The front of a toy robot needs a mouth that also ties its two side walls together. An upper and a lower piece are needed, 8,000 a year in all. Datum: the line through the two wall notches, midway between the walls.

- Walls: 3 mm thick, 59 mm apart inside. Each front edge has notches 3 mm deep and 5 mm high, with nibs 4.8 mm apart; the upper and lower notches are 95 mm apart.
- The walls must not spread when a child squeezes or drops the robot.
- Gears turn behind, up to 6.3 mm from the walls' front edges, and should be seen through the mouth.
- The roof is 10.5 mm above the upper notches, the floor 12.5 mm below the lower ones.
- Cranks pass outside: stay within 5 mm of the inner wall faces.
- Points must be blunt. Fitted by hand, without glue.

One shape does for both: the lower jaw is the upper one turned half a turn. It is laser-cut from 3 mm MDF, which fills the notch depth and leaves 3.3 mm to the gears. The teeth cost only cutting time.

At each end a neck 5 mm high and 3.2 mm long goes into the notch, where the nibs bite. Outside it a head 8 mm high and 1.5 mm wide holds the wall, so the walls can neither close in nor spread. The heads end 4.7 mm from the inner wall faces.

The back edge lies 9.5 mm from the neck line, 1 mm short of the roof. Seven uneven teeth have tips rounded by 1.2 mm, and the bar keeps at least 5 mm of height at the gaps. Two fangs reach 23.5 mm, with tips of 0.7 mm radius. Between opposite fangs 48 mm stays open, and the gears show there.

The part in OpenSCAD (millimetres):

```openscad
// Jaw. As the upper jaw, with the necks on y = 0.

$fn = 96;

BOARD = 3;
BOARD_SCATTER = 0.2;  // the board comes 2.8 to 3.2 thick: the necks are long enough for the thickest wall
SLOT_WIDTH = BOARD + BOARD_SCATTER;
BODY_INSIDE = 59;
INNER_X = BODY_INSIDE / 2;
NECK = 5;
HEAD_WIDTH = 1.5;
HEAD_HEIGHT = 8;
JAW_BACK = 9.5;
JAW_CORNER = 8;
FANG_X = 26.5;
FANG_ROOT_X = 23.2;
FANG_LENGTH = 23.5;
FANG_TIP_R = 0.7;
FANG_BULGE = 0.4;
TOOTH_R = 1.2;
// left, right, tip, height of the gum after the tooth
TEETH = [
    [-22.6, -18, -4.2, 0.5],
    [-17, -12, -3.4, 3.2],
    [-11.4, -3.6, 1.7, 3.2],
    [-3, 2.5, -2.5, 2.1],
    [3.1, 10.3, 0.6, 4.5],
    [11.3, 16.2, 0.6, 2.1],
    [16.8, 22.6, -6, -NECK / 2]
];

// Points on an arc about a centre.
function arc(centre, r, from, to, steps = $fn / 4) =
    [for (i = [0 : steps])
        let (a = from + (to - from) * i / steps)
        centre + r * [cos(a), sin(a)]];

// Points on an arc from a to b that bulges to the left of the chord.
function bulged(a, b, bulge, steps = 24) =
    let (
        chord = norm(b - a),
        r = (chord * chord / 4 + bulge * bulge) / (2 * bulge),
        half = asin(chord / 2 / r),
        along = (b - a) / chord,
        out = [-along[1], along[0]]
    )
    [for (i = [0 : steps])
        let (t = half * (2 * i / steps - 1))
        (a + b) / 2 + along * r * sin(t) + out * (r * cos(t) - r + bulge)];

module gum() {
    corner_x = INNER_X - JAW_CORNER;
    corner_y = JAW_BACK - JAW_CORNER;
    last = len(TEETH) - 1;
    polygon(concat(
        arc([-corner_x, corner_y], JAW_CORNER, 90, 180),
        [[-INNER_X, -NECK / 2], [TEETH[0][0], -NECK / 2]],
        [for (i = [0 : last - 1], x = [TEETH[i][1], TEETH[i + 1][0]]) [x, TEETH[i][3]]],
        [[TEETH[last][1], -NECK / 2], [INNER_X, -NECK / 2]],
        arc([corner_x, corner_y], JAW_CORNER, 0, 90)
    ));
}

module tooth(left, right, tip) {
    hull() {
        for (x = [left + TOOTH_R, right - TOOTH_R])
            translate([x, tip + TOOTH_R]) circle(TOOTH_R);
        translate([left, tip + TOOTH_R])
            square([right - left, JAW_BACK - 2 - tip - TOOTH_R]);
    }
}

// The fang on the +x side.
module fang() {
    point = [FANG_X, FANG_TIP_R - FANG_LENGTH];
    polygon(concat(
        bulged([INNER_X, -NECK / 2], point + [FANG_TIP_R, 0], FANG_BULGE),
        [point - [FANG_TIP_R, 0], [FANG_ROOT_X, -NECK / 2]]
    ));
    translate(point) circle(FANG_TIP_R);
}

// The neck and T-head at the +x end of the jaw.
module neck() {
    translate([INNER_X - 1, -NECK / 2])
        square([SLOT_WIDTH + 1, NECK]);
    translate([INNER_X + SLOT_WIDTH, -HEAD_HEIGHT / 2])
        square([HEAD_WIDTH, HEAD_HEIGHT]);
}

linear_extrude(height = BOARD)
    union() {
        gum();
        for (t = TEETH)
            tooth(t[0], t[1], t[2]);
        for (side = [0, 1])
            mirror([side, 0]) {
                fang();
                neck();
            }
    }
```
